Two housings on a robot arm have an open end that must be closed against dust and opened now and then to reach the cables. The opening is a 39 mm bore.

Measured from the housing's end face, a nylon bridge stands 2.5 mm inside. It has a flat boss, 8.4 mm across, on the bore's axis, with an M3 thread insert in its centre. The rest of the bore is empty behind the cover.

Nothing should stand proud, since the arm folds close to itself and people handle it. There is no load beyond a finger's push. We need ten a year.

With a thread waiting in the middle, one countersunk M3 screw is enough, and it opens the housing in one move. A disc of 2.5 mm resting on the boss ends flush with the housing. That thickness also takes the screw's head: the countersink is 1.86 mm deep and leaves 0.64 mm of straight hole below.

The diameter is 38.8 mm, 0.1 mm of gap all round, so it drops in by hand yet leaves little room for dust. Both rims have 0.3 mm chamfers.

It is turned from 6061 bar, with the countersink in the same chucking, then tumbled and anodised to match the housing.

CAD program (CadQuery, mm):

```python
"""Small cap. z = 0 is the face that rests on the boss; z runs outward, and the housing's end face is at z = 2.5."""

import cadquery as cq

SMALL_ROOM = 39
CAP_T = 2.5
CLEAR = {2: 2.4, 2.5: 2.9, 3: 3.4, 4: 4.5, 5: 5.5, 6: 6.6}
SUNK_HEAD = 6.72  # ISO 10642 M3

result = (
    cq.Workplane("XY")
    .circle(SMALL_ROOM / 2 - 0.1)
    .extrude(CAP_T)
    .edges("%CIRCLE")
    .chamfer(0.3)
    .faces(">Z")
    .workplane(origin=(0, 0, CAP_T))
    .cskHole(CLEAR[3], SUNK_HEAD + 2 * 0.2, 90)
)
```
